Lower half of a sealed drone hull, for 3 m of fresh water; 20 a year. Millimetres from the underside's centre, y forward.
- Lid at z=61, 162×292: M3 at (±76.5; 0/±40/±80) and (±22/±62; ±141.5), 3 mm O-ring, pads to prop at (±30, ±45).
- Connectors at z=50.5, with 0.6 flats: M12, seats x=±84 at y=-106/101, x=84 at y=20, y=-150 at x=0; M10, seats y=149 at x=0/±42.
- Frames press at z=31 and 61: M3 at (±86; -130/-20/130), 3 mm pins at (±86, -13); the lower carries the thrusters and adds M3 at (±76; same y).
- Tray at z=9: M3 at (±46; ±82/±116).
- Battery: 47×145, centred, z=12.5 to 45.5.
- Leak probes: 20×7, stuck to the floor, z=4, at (0, ±126).
- Ballast: M4 studs at (±55; -42/86), seated at z=-14.
- Payload, 0.5 kg: brackets grip a 45° dovetail below, 31 wide, 26 at the neck, 9 high, centred at y=22, with 3.2 holes 18 apart, every 10.

Twenty a year won't pay for a mould, and this part has posts and bosses round its sides and a dovetail below. I sinter it in PA12 as one piece, soak it with epoxy because the print is porous, and mill the rim, groove and connector seats.

Water at 3 m presses with 29 kPa. Walls of 4 mm stand that, with ribs across the floor and four 8 mm pillars that end level with the rim and prop the lid. The groove is 2.3 deep for the 3 mm cord, so a lid screwed down face to face squeezes it by 23%. All lid screws pass outside it.

No insert hole enters the 4 mm wall: the tray's end above it, and the ballast's lie in bosses below it. The frame screws have round holes at the middle posts, beside the pins, and 3.6 x 4.4 slots at the end posts, because long parts differ in length. Two stops hold the battery lengthwise, with 2 mm at each end for a soft pad. Small arches through the ribs let leaked water run along the floor.

CAD program (CadQuery, mm):

```python
"""Tub. Its origin is the middle of the underside; LOW_Z, TUB_Z, SEAM_Z, PORT_Z, KEEL_Z and STOP_TOP count from the ground, 35 lower."""

from math import copysign
import cadquery as cq

SIDES = (1, -1)
M3_CLEAR = 3.4
M3_INSERT = 4
M4_INSERT = 5
M3_COARSE, SLOT_TRAVEL = 3.6, 0.8  # ISO 273 coarse holes, and slots at the end posts: two long prints differ by 0.3% of their length
FIT, SLIDE = 0.2, 0.3  # play a side between printed pieces: to push together, to slide
LEAD_IN = 0.4
PIN_D = 3
PIN_DEEP = 3
LOW_Z = 60
TUB_Z = 35  # underside of the hull
SEAM_Z = 96
PORT_Z = 85.5  # bulkhead sockets
HULL_W, HULL_L, HULL_R = 162, 292, 12
TUB_W, TUB_L, TUB_R, WALL = 140, 270, 15, 4
TUB_H = SEAM_Z - TUB_Z
FLANGE_T = 8
RIB_W = 3
RIB_TOP = 9
LIMBER_R, LIMBER_X, LIMBER_YS = 2, 58, (22, 124)  # arches through the ribs lead a leak to the probes
GROOVE_W = 4
GROOVE_DEEP = 2.3
LID_SCREWS = [(s * 76.5, y) for s in SIDES for y in (-80, -40, 0, 40, 80)] + [(x, s * 141.5) for s in SIDES for x in (-62, -22, 22, 62)]
PILLAR_X, PILLAR_Y, PILLAR_D = 30, 45, 8  # carry the lid under pressure
PILLARS = [(a * PILLAR_X, b * PILLAR_Y) for a in SIDES for b in SIDES]
POST_X, FOOT_X, POST_W, BAR_PITCH = 86, 76, 10, 130
MID_POST_Y, PIN_STEP = -20, 7  # each frame has a pin in both middle posts
POSTS = [(s * POST_X, y) for s in SIDES for y in (-BAR_PITCH, MID_POST_Y, BAR_PITCH)]  # between the frames
FRAME_PINS = [(s * POST_X, MID_POST_Y + PIN_STEP) for s in SIDES]
FEET = [(copysign(FOOT_X, x), y) for x, y in POSTS]  # a second screw under each post takes the thrusters' leverage
PORT_X, AFT_PORT_Y, FORE_PORT_Y, STERN_PORT_Y, BOW_PORT_Y, CAMERA_PORT_Y, BOSS_W = 84, -106, 101, -150, 149, 20, 24
BOW_PORT_X = 42
SOCKET_STEM = 12
SMALL_STEM = 10
STEM_FLAT = 0.6
HULL_SEAT = 18
FRAME_H = 12
SIDE_SEAT = 90
HOLE_PITCH = 10
EDGE_H = 14
DECK_H, DECK_FLOOR, DECK_ROW, DECK_HOLE = 9, 4, 9, 3.2
DECK_SECTION = [(13, 0), (13, 4), (15.5, 6.5), (15.5, 8), (14.5, DECK_H), (11.5, DECK_H), (8, DECK_FLOOR)]
DECK_X = 55
BOARD_Y = 99
BOARD_HOLES = [(a * 46, b * 17) for a in SIDES for b in SIDES]
STANDOFFS = [(x, s * BOARD_Y + y) for s in (-1, 1) for x, y in BOARD_HOLES]
BATTERY_W = 47
BATTERY_L = 145
END_PAD_T, END_PAD_SQUEEZE, STOP_T, STOP_L, STOP_CHEEK, STOP_TOP = 3, 1, 2.5, 7.5, 4, 70  # a padded stop at each end of the battery
STOP_Y, STOP_W = BATTERY_L / 2 + END_PAD_T - END_PAD_SQUEEZE, BATTERY_W + 1
WEIGHT_Y = 22
KEEL_Z = 21
STUD_DEEP = 6
STUD_PITCH = 128
KEEL_STUDS = [(a * DECK_X, WEIGHT_Y + b * STUD_PITCH / 2) for a in SIDES for b in SIDES]
BELLY_L = 204  # the payload's rail lies between the two rows of ballast: the payload hangs where the ballast that it replaces hung


def wall_port(x, y, way):
    return cq.Plane((x, y, PORT_Z - TUB_Z), (0, 0, 1), way)


THRUSTER_PORTS = [wall_port(0, STERN_PORT_Y, (0, -1, 0)), *[wall_port(s * PORT_X, y, (s, 0, 0)) for s, y in ((1, AFT_PORT_Y), (1, FORE_PORT_Y), (-1, FORE_PORT_Y), (-1, AFT_PORT_Y))]]
CAMERA_PORT = wall_port(PORT_X, CAMERA_PORT_Y, (1, 0, 0))
BOW_PORTS = [wall_port(s * BOW_PORT_X, BOW_PORT_Y, (0, 1, 0)) for s in (0, -1, 1)]
SOCKET_PORTS = [*THRUSTER_PORTS, CAMERA_PORT]


def level(z, way=1):
    """A workplane at height z that faces up, or down with way=-1; x is then reversed, so places must come in pairs across x = 0."""
    return cq.Workplane(cq.Plane((0, 0, z), (way, 0, 0), (0, 0, way)))


def rounded_block(w, l, r, h, z=0):
    return level(z).rect(w, l).extrude(h).edges("|Z").fillet(r)


def cones(base, places, r1, r2, h):
    return base.pushPoints(places).eachpoint(lambda loc: cq.Solid.makeCone(r1, r2, h).moved(loc), True)


def flatted(d, play=0):
    """Section of a bulkhead stem, or of its hole: a flat keeps it from turning."""
    return cq.Sketch().circle(d / 2 + play).push([(d - STEM_FLAT + play, 0)]).rect(d, d, mode="s")


def both_halves(half):
    return [*half, *[(-a, b) for a, b in reversed(half)]]


def led_holes(body, base, places, d, depth):
    """Cuts holes with a lead-in, down from the given places on a workplane."""
    return body.copyWorkplane(base).pushPoints(places).cskHole(d, d + 2 * LEAD_IN, 90, depth)


def bulkhead_hole(body, port, stem, depth):
    """Cuts the flatted hole of a bulkhead part; its lead-in stays inside the O-ring."""
    base = cq.Workplane(port)
    body = body.copyWorkplane(base).cskHole(stem - 2 * STEM_FLAT, stem + 2 * (FIT + LEAD_IN), 90, depth)
    return body.copyWorkplane(base).placeSketch(flatted(stem, FIT)).cutBlind(-depth)


def seal_groove():
    """The groove for the lid's O-ring, which lies over the wall's outer face."""
    z = TUB_H - GROOVE_DEEP
    outer = rounded_block(TUB_W + GROOVE_W, TUB_L + GROOVE_W, TUB_R + GROOVE_W / 2, GROOVE_DEEP, z)
    return outer.cut(rounded_block(TUB_W - GROOVE_W, TUB_L - GROOVE_W, TUB_R - GROOVE_W / 2, GROOVE_DEEP, z))


def battery_stops():
    """The two stops: a wall across each end of the battery, with a cheek at either side."""
    stop = rounded_block(STOP_W + 2 * STOP_CHEEK, STOP_L, 1, STOP_TOP - TUB_Z - WALL, WALL).translate((0, STOP_Y + STOP_T - STOP_L / 2, 0))
    battery = cq.Workplane(origin=(0, STOP_Y - STOP_L, WALL)).box(STOP_W, STOP_L, TUB_H, centered=(True, False, False))
    return stop.cut(battery).faces(">Z").edges().chamfer(0.6).mirror("XZ", union=True)


def make_belly_rail():
    """A dovetail rail along y, its seat on z = 0, with two rows of holes for payloads."""
    rail = (
        cq.Workplane("XZ", origin=(0, WEIGHT_Y, 0))
        .polyline([(a, -b) for a, b in both_halves(DECK_SECTION)])
        .close()
        .extrude(BELLY_L / 2, both=True)
    )
    return (
        rail.copyWorkplane(cq.Workplane(origin=(0, WEIGHT_Y, 0)))
        .rarray(2 * DECK_ROW, HOLE_PITCH, 2, int((BELLY_L - 4) / HOLE_PITCH))
        .hole(DECK_HOLE, EDGE_H)
    )


ports = [(p, SOCKET_STEM) for p in SOCKET_PORTS] + [(p, SMALL_STEM) for p in BOW_PORTS]
post_foot = LOW_Z + FRAME_H / 2 - TUB_Z

tub = rounded_block(TUB_W, TUB_L, TUB_R, TUB_H).faces("<Z").edges().fillet(WALL)
tub = tub.union(rounded_block(HULL_W, HULL_L, HULL_R, FLANGE_T, TUB_H - FLANGE_T))
for port, _ in ports:  # a boss under each bulkhead flange
    boss = (
        cq.Workplane(port)
        .moveTo(0, -BOSS_W / 2)
        .threePointArc((-BOSS_W / 2, 0), (0, BOSS_W / 2))
        .lineTo(SEAM_Z - PORT_Z, BOSS_W / 2)
        .lineTo(SEAM_Z - PORT_Z, -BOSS_W / 2)
        .close()
        .extrude(-HULL_SEAT)
    )
    tub = tub.union(boss)
for places, width in ((POSTS, POST_W), (FRAME_PINS, POST_W - 2)):
    tub = tub.union(
        level(post_foot)
        .pushPoints([(copysign(SIDE_SEAT - 15, x), y) for x, y in places])
        .rect(30, width)
        .extrude(TUB_H - post_foot)
    )
tub = tub.cut(rounded_block(TUB_W - 2 * WALL, TUB_L - 2 * WALL, TUB_R - WALL, TUB_H, WALL))

# ribs and bosses under the tray
rib_ys = sorted({0, *(y for _, y in PILLARS + STANDOFFS)})
tub = (
    tub.union(level(WALL).pushPoints([(0, y) for y in rib_ys]).rect(TUB_W - WALL, RIB_W).extrude(RIB_TOP - WALL))
    .union(level(WALL).pushPoints([(s * PILLAR_X, 0) for s in SIDES]).rect(RIB_W, TUB_L - WALL).extrude(RIB_TOP - WALL))
    .union(level(WALL).pushPoints(PILLARS + STANDOFFS).circle(5.5).extrude(RIB_TOP - WALL))
    .union(battery_stops())
)

# limber arches
long_arches = cq.Sketch().push([(x, WALL) for x in (-LIMBER_X, 0, LIMBER_X)]).circle(LIMBER_R).reset().rect(TUB_W, 2 * WALL, mode="s")
cross_arches = cq.Sketch().push([(s * y, WALL) for s in SIDES for y in LIMBER_YS]).circle(LIMBER_R).reset().rect(TUB_L, 2 * WALL, mode="s")
tub = tub.cut(cq.Workplane("XZ").placeSketch(long_arches).extrude(TUB_L / 2 - TUB_R, both=True))
tub = tub.cut(cq.Workplane("YZ").placeSketch(cross_arches).extrude(PILLAR_X + RIB_W, both=True))

tub = tub.union(level(RIB_TOP).pushPoints(PILLARS).circle(PILLAR_D / 2).extrude(TUB_H - RIB_TOP - 1))
tub = tub.union(cones(level(TUB_H - 1), PILLARS, PILLAR_D / 2, PILLAR_D / 2 - 0.6, 1))
tub = tub.cut(seal_groove())
for port, stem in ports:
    tub = bulkhead_hole(tub, port, stem, HULL_SEAT + 2)
tub = tub.copyWorkplane(level(TUB_H)).pushPoints(LID_SCREWS).hole(M3_CLEAR, TUB_H)

# holes for the frames' screws: round at the middle posts, beside the pins, and slotted lengthwise at the end posts
tub = tub.copyWorkplane(level(TUB_H)).pushPoints([(x, y) for x, y in POSTS if y == MID_POST_Y]).hole(M3_COARSE, TUB_H)
tub = (
    tub.copyWorkplane(level(TUB_H))
    .pushPoints([(x, y) for x, y in POSTS if y != MID_POST_Y])
    .slot2D(SLOT_TRAVEL + M3_COARSE, M3_COARSE, 90)
    .cutBlind(-TUB_H)
)
for base in (level(TUB_H), level(post_foot, -1)):
    tub = led_holes(tub, base, FRAME_PINS, PIN_D + 2 * SLIDE, PIN_DEEP)
tub = led_holes(tub, level(RIB_TOP), STANDOFFS, M3_INSERT, RIB_TOP - WALL)  # a whole wall stays under these inserts
tub = led_holes(tub, level(post_foot, -1), FEET, M3_INSERT, 9)

# bosses for the ballast; their inserts end outside the wall
tub = tub.union(cones(level(0, -1), KEEL_STUDS, 9.5, 7, TUB_Z - KEEL_Z))
tub = led_holes(tub, level(KEEL_Z - TUB_Z, -1), KEEL_STUDS, M4_INSERT, STUD_DEEP + 1.5)
tub = tub.union(make_belly_rail())

result = tub
```
